One powered leg of an exoskeleton hangs from this part, which also lets it be set sideways. Datum: hip axis; X forward, Y up, Z outboard.

- Above, a fork with walls at X −8 and 18, from Y 48 to 110, floor at Z −5. M10 bolts cross it at Y 66 and 94, Z 9. The part tilts about the lower bolt, 4° inward and 3° outward, then stops.
- Below, a shaft flange on Z 10: spigot 20 × 3, six M5 threads on a 30 mm circle, the first 54° above forward, and two 6 mm dowels, 4.5 proud, at 144° and 324°.
- The thigh frame turns outboard of Z 10.5. From 38 mm down the thigh, and 34 mm to each side, it reaches in to Z −0.5 with its inner plate. Its flank must strike metal at 110° flexion, along (−10, 28) to (24, 45), and its lug at 23° extension, on X −8 from Y 30 to 45. Its brim, from Z 18, sweeps a 43.3 mm radius. Near full flexion the finger shield on its cover crosses the fork's mouth from Z 20.5 outward, at X 5 to 18 and Y 44 to 51. The thigh's rear shell turns with the frame, from Z 2 outward, 36.5 mm behind the hip axis and up to 28 mm above it.
- Torque 230 N·m about the hip axis.
- 50 a year.

A disc, a neck and a thick knuckle have to be one stiff piece with close holes, so it is milled from 7075-T6.

The disc is 70 mm across and 12 mm thick. It takes the spigot and dowels from outboard, and the six M5 screws are countersunk from the wearer's side. The dowels carry the torque: 230 N·m / 30 mm = 7.7 kN each.

The knuckle fills the fork with 0.025 mm a side and is 22 mm thick. The torque first meets a weak section at the lower bolt hole, where 11.8 × 26 mm remains. Even if the fork had taken nothing by then, that is 173 MPa, about a third of the yield.

The lower hole is 10.2 mm. The upper one is 13.5 mm, and its 1.75 mm of play at 28 mm gives 3.6° each way, set off centre to make 4° and 3°.

The knuckle's slanted lower end meets the frame in flexion and its rear flank in extension. Below Y 44.5 it is stepped down to Z 17.5, so the brim passes 0.5 mm above.

The model, in CadQuery:

```python
"""Hip hanger right."""

import math
import cadquery as cq

TILT_RANGE = (-4, 3)
HIP_STOP_ANGLES = (-23, 110)
CLEARANCE = {2.5: 2.9, 3: 3.4, 4: 4.5, 5: 5.5, 6: 6.6, 8: 9, 10: 11}
COUNTERSINK = 2.24  # head of ISO 10642, in diameters
LEAD_IN = 0.5
SLIDE_FIT = 0.05
LOCATING_FIT = 0.02
LINK_Z1 = 10
BOSS_R = 30
FRAME_SHOULDER = -38
THIGH_EDGE = [(34, FRAME_SHOULDER), (34, -140), (31.5, -220), (24.5, -300)]  # half width, height
PIVOT_PCD, PIVOT_SCREWS, SPIGOT_D, SPIGOT_L = 30, 6, 20, 3
PIVOT_DOWEL = (6, 14)
PIVOT_DOWEL_HOLE = 5.2
HIP_CRANK = 54
HIP_DISC_R = 35
HIP_X = (-18, 28)
HIP_WALL = 10
TILT_Y = 66
TILT_Z = 9
TILT_BOLT = 10
KNUCKLE_Y = (43, 104)
KNUCKLE_Z1 = 20
TILT_LOCK_Y, TILT_LOCK_HOLE = 94, 13.5  # a second clamp bolt, whose wide hole stops the side tilt both ways
HANGER_Z0 = -2
HANGER_NECK_X1 = 22
KNUCKLE_STEP = (44.5, 17.5)


def sin(angle):
    return math.sin(math.radians(angle))


def cos(angle):
    return math.cos(math.radians(angle))


def turned(x, y, angle):
    return x * cos(angle) - y * sin(angle), x * sin(angle) + y * cos(angle)


FORK_X = (HIP_X[0] + HIP_WALL, HIP_X[1] - HIP_WALL)
KNUCKLE_X = (FORK_X[0] + SLIDE_FIT / 2, FORK_X[1] - SLIDE_FIT / 2)


def round_corners(body, radius, *points):
    """Fillets the upright edges of a plate nearest to the points."""
    edges = [
        body.edges("|Z").edges(cq.selectors.NearestToPointSelector((x, y, 0))).val()
        for x, y in points
    ]
    return body.newObject(edges).fillet(radius)


def flexion_stop(x):
    """The height at x of the thigh frame's front flank, with the hip on its flexion stop."""
    (x0, y0), (x1, y1) = (turned(*point, HIP_STOP_ANGLES[1]) for point in ((BOSS_R, 0), THIGH_EDGE[0]))
    return y0 + (y1 - y0) * (x - x0) / (x1 - x0)


(x0, x1), (y0, y1) = KNUCKLE_X, KNUCKLE_Y

neck = (
    cq.Workplane("XY", origin=(0, 0, HANGER_Z0))
    .polyline([
        (HIP_X[0], 0), (HANGER_NECK_X1, 0), (HANGER_NECK_X1, y0 - 3), (x1, y0 + 1),
        (x1, y1), (x0, y1), (x0, y0), (HIP_X[0], y0),
    ])
    .close()
    .extrude(LINK_Z1 - HANGER_Z0)
)
neck = round_corners(neck, 4.2, (x1, y0 + 1), (x0, y0))
neck = round_corners(neck, 4, (x1, y1), (x0, y1))
neck = round_corners(neck, 3, (HIP_X[0], y0))

disc = (
    cq.Workplane("XY", origin=(0, 0, HANGER_Z0))
    .circle(HIP_DISC_R)
    .extrude(LINK_Z1 - HANGER_Z0)
)
hanger = round_corners(disc.union(neck), 10, (HIP_X[0], 30), (HANGER_NECK_X1, 27))

# the knuckle: its slanted end stops the hip's flexion, its rear flank the extension
knuckle = (
    cq.Workplane("XY", origin=(0, 0, LINK_Z1))
    .polyline([(x0, flexion_stop(x0)), (x1, flexion_stop(x1)), (x1, y1), (x0, y1)])
    .close()
    .extrude(KNUCKLE_Z1 - LINK_Z1)
)
knuckle = round_corners(knuckle, 3, (x0, flexion_stop(x0)))
knuckle = round_corners(knuckle, 2, (x1, flexion_stop(x1)))
knuckle = round_corners(knuckle, 4, (x1, y1), (x0, y1))

step = (
    cq.Workplane("XY", origin=(HIP_X[0], 0, KNUCKLE_STEP[1]))
    .box(HIP_X[1] - HIP_X[0], KNUCKLE_STEP[0], KNUCKLE_Z1, centered=False)
)
hanger = hanger.union(knuckle).cut(step)

# The register, dowel holes and screw holes by which a disc takes the pivot shaft.
outer = cq.Workplane("XY", origin=(0, 0, LINK_Z1))
inner = cq.Workplane(cq.Plane(origin=(0, 0, HANGER_Z0), xDir=(1, 0, 0), normal=(0, 0, -1)))
hanger = (
    hanger.copyWorkplane(outer)
    .pushPoints([(0, 0)])
    .hole(SPIGOT_D, SPIGOT_L + 1)
    .edges(cq.selectors.NearestToPointSelector((0, 0, LINK_Z1)))
    .chamfer(LEAD_IN)
)
hanger = (
    hanger.copyWorkplane(outer)
    .polarArray(PIVOT_PCD / 2, 90 + HIP_CRANK, 360, 2)
    .hole(PIVOT_DOWEL[0] + LOCATING_FIT, PIVOT_DOWEL_HOLE)
)
hanger = (
    hanger.copyWorkplane(inner)
    .polarArray(PIVOT_PCD / 2, -HIP_CRANK, 360, PIVOT_SCREWS)
    .cskHole(CLEARANCE[5], COUNTERSINK * 5, 90)
)

tilt_lock_z = TILT_Z + (TILT_LOCK_Y - TILT_Y) * sin(sum(TILT_RANGE) / 2)
tilt_holes = (
    cq.Workplane("YZ")
    .moveTo(TILT_Y, TILT_Z)
    .circle((TILT_BOLT + 0.2) / 2)
    .moveTo(TILT_LOCK_Y, tilt_lock_z)
    .circle(TILT_LOCK_HOLE / 2)
    .extrude(HIP_X[1], both=True)
)

result = hanger.cut(tilt_holes)
```
